Two of these brackets hold an angle grinder to the arm of its stand, one on each side of the gear head. Measure from the M8 x 25 bolt that enters the head's side-handle hole. The bracket lies on a 6.8 mm thick M8 nut already on the head, and the bolt must still reach at least 8 mm into the head. A flat steel pad on the arm faces the bracket, 56 mm from the bolt's axis and parallel to it. An M8 screw comes squarely out of the pad by 14 mm, 8 mm outward from the nut's face. A jammed disc loads the bolt end with 180 N, square to both bolt and screw. Annual quantity: 40,000.

The bolt sets the tip's thickness: 25 − 6.8 − 8 leaves 10.2 mm, so the tip is 10 mm. From there the bracket deepens to 16 mm at the arm, which centres the screw 8 mm up.

At the pad, 180 N over 56 mm makes 10 Nm. Across a root 23.5 mm wide this prises with 10 / 0.01175 = 0.85 kN, which one M8 screw can hold.

Die-cast A380 puts metal only where it works. Two pockets leave a 3 mm floor, side walls of about 2 mm and a middle rib. A solid boss surrounds the M8 thread, tapped 16 mm deep for the 14 mm screw. The bolt hole is cored, tapering from 9.4 to about 8.4 mm, so only the thread is machined. Powder coat covers the rest.

CAD program (FreeCAD, mm):

```python
"""Mount."""

import math

import FreeCAD as App
import Part
from FreeCAD import Vector

DRAFT = 1.5
CORE_DRAFT = 3
CAST_WALL = 3
PITCH = 1.25  # ISO metric coarse, M8
MOUNT_L, MOUNT_W, MOUNT_ROOT, MOUNT_TIP, MOUNT_TIP_R = 56, 23.5, 16, 10, 9.5
TAP, TAP_DEPTH = 8, 16


def belt(circles, z, inset=0):
    """Wire of a belt round circles (x, y, r), given counterclockwise."""
    count = len(circles)
    normals = []
    for i, (x, y, r) in enumerate(circles):
        next_x, next_y, next_r = circles[(i + 1) % count]
        dx, dy = next_x - x, next_y - y
        lean = math.asin((r - next_r) / math.hypot(dx, dy))
        normals.append(math.atan2(dy, dx) - math.pi / 2 + lean)

    def point(i, angle):
        x, y, r = circles[i]
        r -= inset
        return Vector(x + r * math.cos(angle), y + r * math.sin(angle), z)

    edges = []
    for i, start in enumerate(normals):
        j = (i + 1) % count
        end = start + (normals[j] - start) % (2 * math.pi)
        edges.append(Part.LineSegment(point(i, start), point(j, start)).toShape())
        edges.append(
            Part.Arc(point(j, start), point(j, (start + end) / 2), point(j, end)).toShape()
        )
    return Part.Wire(edges)


def drafted(circles, z_start, z_end, draft, fillet=0):
    """Solid belt that narrows from z_start to z_end, with its narrow end filleted."""
    inset = abs(z_end - z_start) * math.tan(math.radians(draft))
    solid = Part.makeLoft([belt(circles, z_start), belt(circles, z_end, inset)], True, True)
    if fillet:
        edges = [e for e in solid.Edges if all(abs(v.Z - z_end) < 1e-4 for v in e.Vertexes)]
        solid = solid.makeFillet(fillet, edges)
    return solid


# The outline of a belt round the root and tip circles
root_r = MOUNT_W / 2
mount = drafted([(-MOUNT_L, 0, root_r), (0, 0, MOUNT_TIP_R)], 0, MOUNT_ROOT + 1, DRAFT)

# Flat root face, and a top that slopes down to the tip
side = Part.Face(Part.makePolygon([
    Vector(-MOUNT_L, -20, -1),
    Vector(MOUNT_TIP_R + 1, -20, -1),
    Vector(MOUNT_TIP_R + 1, -20, MOUNT_TIP),
    Vector(-MOUNT_TIP_R - 2, -20, MOUNT_TIP),
    Vector(-MOUNT_L, -20, MOUNT_ROOT),
    Vector(-MOUNT_L, -20, -1),
])).extrude(Vector(0, 40, 0))
mount = mount.common(side)

# Pockets either side of the middle rib, clear of the block round the tapped hole
corner_r = 1.6
x_root, x_tip = 2.5 - MOUNT_L, -12
y_root, y_tip = MOUNT_W / 2 - 2, 7.8
slope = (y_tip - y_root) / (x_tip - x_root)
drop = corner_r * math.hypot(1, slope)  # from the sloping side to the corner centres
pocket = drafted(
    [
        (x_root + corner_r, 1 + corner_r, corner_r),
        (x_tip - corner_r, 1 + corner_r, corner_r),
        (x_tip - corner_r, y_tip - slope * corner_r - drop, corner_r),
        (x_root + corner_r, y_root + slope * corner_r - drop, corner_r),
    ],
    MOUNT_ROOT,
    CAST_WALL,
    CORE_DRAFT,
    fillet=0.7,
)
block_x = 8.5 - MOUNT_L
dx, dy = 27 / 2 - 3, 13.6 / 2 - 3
block = drafted(
    [
        (block_x - dx, -dy, 3),
        (block_x + dx, -dy, 3),
        (block_x + dx, dy, 3),
        (block_x - dx, dy, 3),
    ],
    0,
    MOUNT_ROOT - 2.6,
    CORE_DRAFT,
    fillet=2,
)
pocket = pocket.cut(block)
mount = mount.cut(pocket).cut(pocket.mirror(Vector(0, 0, 0), Vector(0, 1, 0)))

# Cored hole through the tip
core_r = 9.4 / 2
core = Part.makeCone(
    core_r - MOUNT_TIP * math.tan(math.radians(CORE_DRAFT)), core_r, MOUNT_TIP
)
mount = mount.cut(core)

# Tapped hole in the root face
drill_r = round(TAP - PITCH + 0.01, 1) / 2
drill_depth = TAP_DEPTH + 1.6 * PITCH
axis = Vector(1, 0, 0)
mouth = Vector(-MOUNT_L, 0, MOUNT_ROOT / 2)
thread = Part.makeCylinder(TAP / 2, TAP_DEPTH + 1, mouth - axis, axis)
drill = Part.makeCylinder(drill_r, drill_depth, mouth, axis)
drill_point = Part.makeCone(
    drill_r, 0, 0.6 * drill_r, mouth + Vector(drill_depth, 0, 0), axis
)
tapped = thread.fuse(drill).fuse(drill_point)

result = mount.cut(tapped).removeSplitter()
Part.show(result)
```
